- Job: drive the output gear of a micro steering servo; the most heavily loaded of its intermediate gears, at about 62 mN m in a stall.
- It turns on a fixed 0.78 mm hardened pin, 3.8 mm from the output axis. Both mates are on that output axis.
- Heights from the gear deck: the gear below ends at 1.65, the roof is at 5.5.
- Input: 17-tooth pinion, module 0.15, from 1.5 to 3.1, with a 6.15 mm wheel directly under it, top at 1.5. Reduction 34:17.
- Output: 28-tooth gear, module 0.2, 5.9 mm across, from 3.1 to 5.35. Reduction 28:10.
- Pressure angle 25 degrees; grease; about 560 rpm unloaded.
- Wall round the lower mesh: 2.7 mm from the pin's axis.
- 5,000 a year, also sold as a repair part.

The load is highest at the output mesh, so the 10-tooth pinion gets all the height there is. It runs from 2.95 to 5.37 and covers the full 2.25 mm face of its mate.

The 34-tooth wheel has to pass between two larger gears on the neighbouring axis. At 1.3 mm thick, from 1.65 to 2.95, it clears each by 0.15 mm.

Wheel and pinion are moulded as one piece from stainless 420 powder, so no press fit has to carry the stall torque. After sintering, the bore is drilled to 0.794 mm, which leaves 0.42 mm of metal under the pinion's teeth. Hardening follows, since so fine a drill soon breaks in hard steel.

Ground to 3.77 mm long, the gear has 0.08 mm of end play under the roof. A short hub stands 0.05 mm above the pinion, so its teeth do not rub there.

The part in CadQuery (millimetres):

```python
"""Gear 4."""

import math
import cadquery as cq

MESHES = [
    (0.12, 9, 24, 0.3, 0, 0.03),  # motor to gear 1
    (0.12, 10, 46, 0.35, 0, 0.03),  # gear 1 to gear 2
    (0.15, 11, 40, 0.4, 0, 0.025),  # gear 2 to gear 3
    (0.15, 17, 34, 0.45, 0.015, 0),  # gear 3 to gear 4
    (0.2, 10, 28, 0.3, 0.01, 0),  # gear 4 to the output
]
MAIN_CENTRES = 3.8  # of the last three meshes; the wheels' shift makes up the difference
PRESSURE_ANGLE, ROOT_CLEARANCE = 25, 0.03
PINION_ADDENDUM, WHEEL_ADDENDUM, ROOT_FILLET = 0.9, 1.05, 0.35  # in modules
CENTRES = [m * (z1 + z2) / 2 for m, z1, z2, *_ in MESHES[:2]] + [MAIN_CENTRES] * 3
LONG_BORE = 0.794
SHORT_BORE = 0.5
SPINDLE_D = 1.7
GEARS = {
    1: (SHORT_BORE, (0.78, 1.28), (0.05, 0.78), (0, 1.38)),
    2: (LONG_BORE, (0.1, 0.55), (0.55, 1.6), (0, 1.65)),
    3: (SPINDLE_D, (0.7, 1.5), (1.5, 3.1), (0.7, 3.1)),
    4: (LONG_BORE, (1.65, 2.95), (2.95, 5.37), (1.65, 5.42)),
}
HUB_STEP, BORE_CHAMFER = 0.015, 0.08  # hubs stay under the pinion's root


def polar(r, angle, origin=(0, 0)):
    return (origin[0] + r * math.cos(math.radians(angle)), origin[1] + r * math.sin(math.radians(angle)))


def involute(angle):
    return math.tan(angle) - angle


def mesh_teeth(mesh):
    """For pinion and wheel: module, teeth, tooth thickness, root radius and tip radius."""
    module, z1, z2, shift, thin_1, thin_2 = MESHES[mesh]
    pressure, centres = math.radians(PRESSURE_ANGLE), CENTRES[mesh]
    working = math.acos(module * (z1 + z2) / 2 * math.cos(pressure) / centres)
    wheel_shift = (involute(working) - involute(pressure)) * (z1 + z2) / 2 / math.tan(pressure) - shift
    tip_1, tip_2 = module * (z1 / 2 + shift + PINION_ADDENDUM), module * (z2 / 2 + wheel_shift + WHEEL_ADDENDUM)
    thickness = lambda x: module * (math.pi / 2 + 2 * x * math.tan(pressure))
    return ((module, z1, thickness(shift) - thin_1, centres - tip_2 - ROOT_CLEARANCE, tip_1),
            (module, z2, thickness(wheel_shift) - thin_2, centres - tip_1 - ROOT_CLEARANCE, tip_2))


def toothed_prism(height, module, teeth, thickness, root, tip):
    """Involute spur teeth, with a tooth on +x; below the base circle the flanks are radial."""
    pressure = math.radians(PRESSURE_ANGLE)
    base = module * teeth / 2 * math.cos(pressure)
    half_gap = lambda r: 180 / teeth - math.degrees(thickness / (module * teeth) + involute(pressure) - involute(math.acos(min(1, base / r))))
    slope = lambda r: half_gap(r) + math.degrees(math.acos(min(1, base / r)))  # of the upper flank, from +x
    top = tip + ROOT_CLEARANCE

    # The root fillet touches the floor and, at radius start, the flank
    floor_x, floor_y = polar(root, half_gap(root))
    fillet = min(ROOT_FILLET * module, 2 * floor_y / 2.1)
    fillet_centre = lambda r: polar(fillet, slope(r) - 90, polar(r, half_gap(r)))
    low, high = root, root + fillet
    for _ in range(50):
        start = (low + high) / 2
        if fillet_centre(start)[0] < floor_x + fillet:
            low = start
        else:
            high = start
    centre = fillet_centre(start)
    fillet_middle = polar(fillet, 135 + slope(start) / 2, centre)

    radii = [start + (top - start) * k / 8 for k in range(9)]
    lower, upper = [[polar(r, side * half_gap(r)) for r in radii] for side in (-1, 1)]
    gap = (
        cq.Workplane("XY")
        .moveTo(floor_x, -centre[1])
        .lineTo(floor_x, centre[1])
        .threePointArc(fillet_middle, upper[0])
        .spline(upper[1:], includeCurrent=True)
        .threePointArc((top, 0), lower[-1])
        .spline(lower[-2::-1], includeCurrent=True)
        .threePointArc((fillet_middle[0], -fillet_middle[1]), (floor_x, -centre[1]))
        .close()
        .extrude(height)
        .val()
    )
    gaps = cq.Workplane("XY").polarArray(0, 0, 360, teeth).eachpoint(lambda loc: gap.moved(loc))
    # half a pitch round, from a gap on +x to a tooth
    return cq.Workplane("XY").circle(tip).extrude(height).cut(gaps).rotate((0, 0, 0), (0, 0, 1), 180 / teeth)


n = 4

# Wheel, pinion and hub, from z = 0 at the hub's lower end
bore, wheel, pinion, hub = GEARS[n]
wheel_teeth, pinion_teeth = mesh_teeth(n - 1)[1], mesh_teeth(n)[0]
*_, root, _ = pinion_teeth

gear = (
    cq.Workplane("XY")
    .circle(root - HUB_STEP)
    .extrude(hub[1] - hub[0])
    .union(toothed_prism(wheel[1] - wheel[0], *wheel_teeth).translate((0, 0, wheel[0] - hub[0])))
    .union(toothed_prism(pinion[1] - pinion[0], *pinion_teeth).translate((0, 0, pinion[0] - hub[0])))
    .cut(cq.Workplane("XY").circle(bore / 2).extrude(hub[1] - hub[0]))
)

# At the lower and the upper end of the bore
result = gear.edges("%CIRCLE").filter(lambda e: abs(e.radius() - bore / 2) < 1e-5).chamfer(BORE_CHAMFER)
```
